- Floor of the cooling fan's housing on a small two-stroke engine. It makes the air leave over the cylinder, and it carries the ignition's pick-up.
- Datum: the crank axis on the crankcase's top face; x points along the cylinder.
- Crankcase neck: 36 mm across. Four M4 threads on a 50 mm circle, at 55°, 125°, 235° and 305°.
- The crankcase ends at x = 33.5 mm, where the cylinder joins it; the air must pass down from there on.
- The housing above has a 47 mm outer radius and runs on toward +x as a duct 84 mm wide. It has three screw bosses, at (−50, 0) and (−17, ±47).
- The pick-up is 3.8 mm high, with M3 screws at (−36, 11) and (−36, 18). The fan's underside turns 6.5 mm above the datum.
- Vibration at 217 Hz. 150 a year.

The fan sets the thickness. Between the crankcase and the fan there are 6.5 mm, of which the pick-up takes 3.8 mm. A 1.5 mm sheet leaves a gap of 1.2 mm for the timing magnet to pass; 3 mm sheet would foul the fan.

It is laser-cut from 5052, which also puts the pick-up's holes in the right place relative to the crank, and so holds the spark's timing.

The outline follows the housing's 47 mm radius and then its 84 mm duct, so that the floor closes it. Three rounded ears, 5 mm in radius, reach out to the screw bosses. At x = 33.5 mm the plate stops in a straight edge, and from there the air turns down into the cylinder's fins.

The middle hole is 36.4 mm and slips over the crankcase neck. Four M4 screws clamp the sheet to the case close round it, so only the rim is free to shake.

The part in FreeCAD (millimetres):

```python
"""Fan plate."""

import math
import FreeCAD as App
import Part
from FreeCAD import Vector

CLEAR = {3: 3.4, 4: 4.5, 5: 5.5}  # clearance holes for screws
CASE_FACE = 33.5
CASE_PCD = 50
FAN_PLATE_T = 1.5
SHROUD_R = 47
SHROUD_EARS, SENSOR_R = [(-50, 0), (-17, -47), (-17, 47)], 36
SENSOR_SCREWS = [(-SENSOR_R, 11), (-SENSOR_R, 18)]
EAR_R = 5
INNER_R = 3  # radius in the inside corners of the outline


def polar(radius, count, start=0):
    return [(radius * math.cos(a := math.radians(start + 360 * k / count)), radius * math.sin(a)) for k in range(count)]


def line(start, end):
    return Part.LineSegment(start, end).toShape()


def arc(centre, start, end):
    """The shorter arc about centre from start to end."""
    middle = (start + end) * 0.5 - centre
    middle.normalize()
    return Part.Arc(start, centre + middle * (start - centre).Length, end).toShape()


def holes(points, d, depth):
    return [Part.makeCylinder(d / 2, depth, Vector(x, y, 0)) for x, y in points]


ENGINE_SCREWS = polar(CASE_PCD / 2, 2, 55) + polar(CASE_PCD / 2, 2, 125)
SHROUD_W = 42

# The outline runs counterclockwise from the lower corner of the flat face
origin = Vector(0, 0, 0)
reach = SHROUD_R + INNER_R  # from the middle to the centres of the inside radii
to_rim = SHROUD_R / reach
side_y = SHROUD_W + INNER_R
side_x = math.sqrt(reach**2 - side_y**2)

low, high = Vector(CASE_FACE, -SHROUD_W, 0), Vector(CASE_FACE, SHROUD_W, 0)
centre = Vector(side_x, side_y, 0)
side_end = Vector(side_x, SHROUD_W, 0)
rim = centre * to_rim
edges = [line(low, high), line(high, side_end), arc(centre, side_end, rim)]

for x, y in sorted(SHROUD_EARS, key=lambda p: -p[1]):
    ear = Vector(x, y, 0)
    d = ear.Length
    angle = math.atan2(y, x)
    swing = math.acos((d**2 + reach**2 - (EAR_R + INNER_R) ** 2) / (2 * d * reach))
    before, after = [Vector(reach * math.cos(a), reach * math.sin(a), 0) for a in (angle - swing, angle + swing)]
    ear_start, ear_end = [ear + (c - ear) * (EAR_R / (EAR_R + INNER_R)) for c in (before, after)]
    edges += [
        arc(origin, rim, before * to_rim),
        arc(before, before * to_rim, ear_start),
        Part.Arc(ear_start, ear * (1 + EAR_R / d), ear_end).toShape(),
        arc(after, ear_end, after * to_rim),
    ]
    rim = after * to_rim

centre = Vector(side_x, -side_y, 0)
side_end = Vector(side_x, -SHROUD_W, 0)
edges += [arc(origin, rim, centre * to_rim), arc(centre, centre * to_rim, side_end), line(side_end, low)]

plate = Part.Face(Part.Wire(edges)).extrude(Vector(0, 0, FAN_PLATE_T))
plate = plate.cut(
    holes([(0, 0)], 36.4, FAN_PLATE_T)
    + holes(ENGINE_SCREWS, CLEAR[4], FAN_PLATE_T)
    + holes(SHROUD_EARS + SENSOR_SCREWS, 3.2, FAN_PLATE_T)
)

result = plate
Part.show(result)
```
